This gear passes a motor's torque to the hollow input of a robot's slewing reducer, round a central cable way.

- Pinion: module 3, 30 teeth, 20° pressure angle, 240 mm from the gear's axis, with teeth 27.5 mm long that begin 1 mm below the face of the reducer's flange.
- Reducer input: a flat flange 224 mm across, a 130 mm spigot, and six M8 threads on a 200 mm circle.
- Room: 202 mm in radius. The roof is 36 mm above the flange, and the screw heads need 8 mm of that. A bearing begins 28 mm above the flange, close round the axis.
- Torque on the gear: 113 N m steady, 280 N m in starts and stops, both ways, at up to 700 rpm in oil.
- Quiet running and little backlash matter, as the robot positions through it.
- 600 a year.

A centre distance of 240 mm at module 3 makes 160 teeth in all, so this gear has 130. Its tips turn at a radius of 198 mm, 4 mm inside the room.

The peak force at the teeth is only 280 / 0.195 = 1.4 kN, so accuracy matters more than hardness. I take tempered 42CrMo4 plate, laser-cut the blank, grind both faces and the bore, and hob last. No quench follows that could distort the teeth.

At 24.5 mm thick the gear stays within the pinion's teeth and under the bearing. Twelve windows of 56 mm take out 5.7 kg, which the motor need not spin up. They leave 17 mm of rim under the teeth and almost 20 mm between neighbours. Six 9 mm holes take the screws, and the 130 mm bore centres the gear.

CAD program (FreeCAD, mm):

```python
"""Centre gear."""

import math

import FreeCAD as App
import Part
from FreeCAD import Vector

CLEAR = {4: 4.5, 5: 5.5, 6: 6.6, 8: 9, 10: 11, 12: 13.5, 16: 17.5}  # ISO 273, medium


def polar(r, degrees):
    return Vector(r * math.cos(math.radians(degrees)), r * math.sin(math.radians(degrees)), 0)


def circle_of(r, count, first=0):
    return [polar(r, first + 360 * k / count) for k in range(count)]


LEAD_IN = 1
module, teeth = 3, 130
width, bore = 24.5, 130
screws = circle_of(100, 6)

BACKLASH = 0.03  # in modules, on each wheel


def gear_outline(module, count):
    """Involute teeth of 20 degrees, with one tooth on the x axis."""
    pitch, angle = module * count / 2, math.radians(20)
    base, tip, root = pitch * math.cos(angle), pitch + module, pitch - 1.25 * module

    def half(r):
        roll = math.acos(min(base / r, 1))
        return math.degrees((math.pi / 2 - BACKLASH) / count + math.tan(angle) - angle - math.tan(roll) + roll)

    radii = [root, (root + tip) / 2, tip]
    edges = []
    for k in range(count):
        at = 360 * k / count
        rising = [polar(r, at - half(r)) for r in radii]
        falling = [polar(r, at + half(r)) for r in reversed(radii)]
        edges.append(Part.Arc(*rising).toShape())
        edges.append(Part.Arc(rising[-1], polar(tip, at), falling[0]).toShape())
        edges.append(Part.Arc(*falling).toShape())
        edges.append(Part.LineSegment(falling[-1], polar(root, at + 360 / count - half(root))).toShape())
    return Part.Face(Part.Wire(edges))


GEAR_WINDOWS, GEAR_WINDOW = circle_of(146, 12, 15), 56


def make_centre_gear():
    gear = gear_outline(module, teeth).extrude(Vector(0, 0, width))

    r = bore / 2
    seat = Part.Face(Part.makePolygon([
        Vector(0, 0, -0.5),
        Vector(r, 0, -0.5),
        Vector(r, 0, width - LEAD_IN),
        Vector(r + LEAD_IN, 0, width),
        Vector(0, 0, width),
        Vector(0, 0, -0.5),
    ])).revolve(Vector(0, 0, 0), Vector(0, 0, 1), 360)
    gear = gear.cut(seat)

    holes = [(p, GEAR_WINDOW / 2) for p in GEAR_WINDOWS] + [(p, CLEAR[8] / 2) for p in screws]
    return gear.cut([Part.makeCylinder(radius, width + 2, p - Vector(0, 0, 1)) for p, radius in holes])


result = make_centre_gear()
Part.show(result)
```
